Inside a drone's left wing a flat servo works the control surface. It has to be held there, and reached from below for repair. Design what holds it, and what its cover closes on.

Datum: the servo's output axis, with Y 0 in the middle of its arm. The arm hangs 24 mm down to its rod, through a slot in the cover. X runs aft, Y inboard along the axis, Z up. The servo is 30 x 30 x 10. Its two lugs, 1.6 thick and centred on Z 0, take 2.2 mm tapping screws from below at X -9 and 27, Y 20.

The lower skin's inside is about 9.5 below the axis, the upper skin some 24 above it. The lower skin has an opening 63 x 59, centred at X 9, Y 15. A flush cover, 62 x 58 and 0.6 thick, fills it, with screws on a 55 x 51 grid.

At stall the servo gives 0.9 N m and its rod pulls 38 N. We need 150 a year.

Servo torque reaches the lugs as a couple: 900 N mm over 36 mm is 25 N up on one and down on the other. A thin lower skin alone would flex under that. So beside each lug stands a wall, 2.5 mm thick and 14 wide, that runs from the lower ledge to the upper skin and is trimmed to its curve. Bonded at its top, and one with the bonded ledge at its foot, it ties the servo to both skins.

From each wall a block reaches over the lug, and the servo is screwed up against it. The block is 6.2 mm deep, so a 6.5 mm screw gets 4.9 mm of thread in a 1.7 mm pilot.

The ledge is 1.2 mm thick and 70 x 66 outside. That leaves 3.5 mm of bond all round the skin's opening and a seat for the cover inside it. Its own opening, 48 x 50, lets the servo through. Four posts 7.5 mm tall take the cover's screws.

Ledge, posts and walls come out as one PA12 powder print, with no mould for a single-handed piece.

The part in CadQuery (millimetres):

```python
"""Left servo frame. Bonded between both skins: a ledge for the cover, and two brackets that the servo's lugs are screwed up to."""

import math
import cadquery as cq

UPPER, LOWER = 1, -1
GLUE = 0.1  # bond line
SEAM = 0.2  # a skin stops this far short of its joint face
ROOT_Y, TIP_Y = 430, 980  # outer wing joint and fin joint
CHORD_Z = 234  # height of the leading edge
ROOT_SECTION = (654, CHORD_Z, 1098, 204.5, 27.5, 17.5)
TIP_SECTION = (1020, CHORD_Z, 1336, 226, 19.5, 12.5)
HINGE_SHARE = 0.76
ELEVON_Y = (616, 948)
SERVO_X = 1033
SERVO_Y = 720
SERVO_L = 30
SERVO_H = 30
SERVO_AXIS = 6
SERVO_LUG = 1.6
SERVO_BED = 9.5  # from the servo's axis down to the face of its frame
SERVO_HATCH, SERVO_HATCH_AT = (62, 58), (9, -15)
TAPPING_PILOT = 1.7


def share(t):
    """Share of the chord at step t (0 to 1); the steps crowd at both edges."""
    return (1 - math.cos(math.pi * t)) / 2


def step_at(s):
    return math.acos(1 - 2 * min(max(s, 0), 1)) / math.pi


def aerofoil(t):
    """NACA four-digit depth, 1 at its deepest."""
    s = share(t)
    return 2.969 * math.sin(math.pi * t / 2) - 1.26 * s - 3.516 * s ** 2 + 2.843 * s ** 3 - 1.036 * s ** 4


CHORD_STEPS = [k / 30 for k in range(31)]
WING_ROWS = (ROOT_Y + SEAM, TIP_Y - SEAM)


def section(y):
    return [a + (b - a) * (y - ROOT_Y) / (TIP_Y - ROOT_Y) for a, b in zip(ROOT_SECTION, TIP_SECTION)]


def airframe(t, y, side):
    """A point on the inside of the wing's skin."""
    x0, z0, x1, z1, above, below = section(y)
    depth = (above if side == UPPER else below) * aerofoil(t)
    return cq.Vector(x0 + share(t) * (x1 - x0), y, z0 + share(t) * (z1 - z0) + side * depth)


def contour(row, out):
    """The upper side of a section, standing out from the inside of the skin by out."""
    points = []
    for t in CHORD_STEPS:
        near = min(max(t, 0.001), 0.998)
        along = airframe(near + 0.001, row, UPPER) - airframe(near - 0.001, row, UPPER)
        across = airframe(near, row + 0.05, UPPER) - airframe(near, row - 0.05, UPPER)
        normal = along.cross(across).normalized()
        way = along.cross(cq.Vector(0, 1, 0)).normalized()
        points.append(airframe(t, row, UPPER) + way * (out / way.dot(normal)))
    return cq.Edge.makeSpline(points, parameters=CHORD_STEPS)


def joined(a, b):
    """The closed section between two edges."""
    return cq.Wire.assembleEdges([
        a,
        cq.Edge.makeLine(a.endPoint(), b.endPoint()),
        b,
        cq.Edge.makeLine(b.startPoint(), a.startPoint()),
    ])


def layer(rows, inner, outer):
    """A sheet that follows the lines between two offsets."""
    return cq.Solid.makeLoft([joined(contour(row, inner), contour(row, outer)) for row in rows], True)


def height(x, y, side):
    """Z of the skin over a point of the plan."""
    x0, _, x1 = section(y)[:3]
    return airframe(step_at((x - x0) / (x1 - x0)), y, side).z


def on_chord(y, s):
    """The point midway between the skins at share s of the chord."""
    return (airframe(step_at(s), y, UPPER) + airframe(step_at(s), y, LOWER)) * 0.5


def servo_plane():
    """On the output shaft, in the plane of the arm; parallel to the hinge and to the lower skin."""
    root, tip = [on_chord(y, HINGE_SHARE) for y in ELEVON_Y]
    hinge = (tip - root).normalized()
    aft = cq.Vector(hinge.y, -hinge.x, 0).normalized()

    def at(d):
        x, y = SERVO_X + aft.x * d, SERVO_Y + aft.y * d
        return cq.Vector(x, y, height(x, y, LOWER))

    ahead, behind = [at(SERVO_HATCH_AT[0] + k * (SERVO_HATCH[0] / 2 + 4)) for k in (-1, 1)]
    up = (behind - ahead).cross(hinge).normalized()
    origin = at(0) + up * ((ahead - at(0)).dot(up) + 1.5 * GLUE + SERVO_BED)
    return cq.Plane(origin=origin, xDir=hinge.cross(up), normal=up)


SERVO = servo_plane()
SERVO_LUG_Y = -5 - SERVO_H / 2
SERVO_LUGS = [(SERVO_L / 2 - SERVO_AXIS + k * (SERVO_L / 2 + 3), SERVO_LUG_Y) for k in (-1, 1)]

bed = cq.Workplane("XY", origin=(*SERVO_HATCH_AT, -SERVO_BED))
window = (
    bed.rect(SERVO_HATCH[0] - 14, SERVO_HATCH[1] - 8)
    .extrude(1.2)
    .edges("|Z")
    .fillet(4)
)
screws = bed.rarray(SERVO_HATCH[0] - 7, SERVO_HATCH[1] - 7, 2, 2)
frame = (
    bed.rect(SERVO_HATCH[0] + 8, SERVO_HATCH[1] + 8)
    .extrude(1.2)
    .edges("|Z")
    .fillet(6)
    .cut(window)
    .union(screws.circle(2.6).extrude(7.5))
    .cut(screws.circle(TAPPING_PILOT / 2).extrude(7.5))
)

for (x, y), way in zip(SERVO_LUGS, (-1, 1)):
    wall = cq.Workplane("XY", origin=(x + way * 7.25, y, -SERVO_BED)).rect(2.5, 14).extrude(40)
    block = cq.Workplane("XY", origin=(x + way * 2.9, y, SERVO_LUG / 2)).rect(11.2, 9).extrude(7 - SERVO_LUG / 2)
    pilot = cq.Workplane("XY", origin=(x, y, 0)).circle(TAPPING_PILOT / 2).extrude(10, both=True)
    frame = frame.union(wall).union(block).cut(pilot)

skin = layer(WING_ROWS, -GLUE, 20).moved(cq.Location(SERVO).inverse)
frame = frame.cut(cq.Workplane(obj=skin))

result = frame.mirror("XZ")
```
